Each valve needs a place for its type and serial number, readable from the front while it sits in the pipework. It goes on the anodised aluminium air cylinder, 67.5 mm in diameter.

Measured down from the cylinder's top edge, the smooth surface is 21.5 mm high. Sideways it ends at two upright ribs, whose blends leave a clear arc of 45.5 mm. The surface is wiped with alcohol, and can reach 120 °C when the line is baked. Nothing may be drilled into the cylinder. Make it for 1,500 valves a year.

A self-adhesive PET film needs no holes and bends round the cylinder by hand. PET stands alcohol; how the adhesive holds at 120 °C is to be tested.

The label is 40 mm long round the arc and 15 mm high. This leaves about 2.8 mm to the rib blends at each end, so the ends lie on the true cylinder and not on a hollow, where they would lift. In height there is 6.5 mm to spare for placing it by eye.

It is 0.15 mm thick. The corners are rounded to 2.5 mm, because a sharp corner is the first to peel when wiped. Die cutting gives this outline in one stroke from the roll.

The part in FreeCAD (millimetres):

```python
"""Label, bent as it sits on the cylinder.

The origin is on the cylinder's axis at the label's mid-height, not at the cylinder's top edge. Z points up, and the front is -Y.
"""

from math import degrees

import FreeCAD as App
import Part
from FreeCAD import Vector

CYLINDER_D = 67.5
LABEL_W = 40
LABEL_H = 15
LABEL_R = 2.5
LABEL_T = 0.15
LABEL_WRAP = degrees(2 * LABEL_W / (CYLINDER_D + LABEL_T))

inner_r = CYLINDER_D / 2
outer_r = inner_r + LABEL_T

profile = Part.Face(Part.makePolygon([
    Vector(inner_r, 0, -LABEL_H / 2),
    Vector(inner_r, 0, LABEL_H / 2),
    Vector(outer_r, 0, LABEL_H / 2),
    Vector(outer_r, 0, -LABEL_H / 2),
    Vector(inner_r, 0, -LABEL_H / 2),
]))
profile.rotate(Vector(0, 0, 0), Vector(0, 0, 1), -90 - LABEL_WRAP / 2)
label = profile.revolve(Vector(0, 0, 0), Vector(0, 0, 1), LABEL_WRAP)

# Round the four corners, whose edges run through the label's thickness
corners = [e for e in label.Edges if e.Length < 2 * LABEL_T]
label = label.makeFillet(LABEL_R, corners)

result = label
Part.show(result)
```
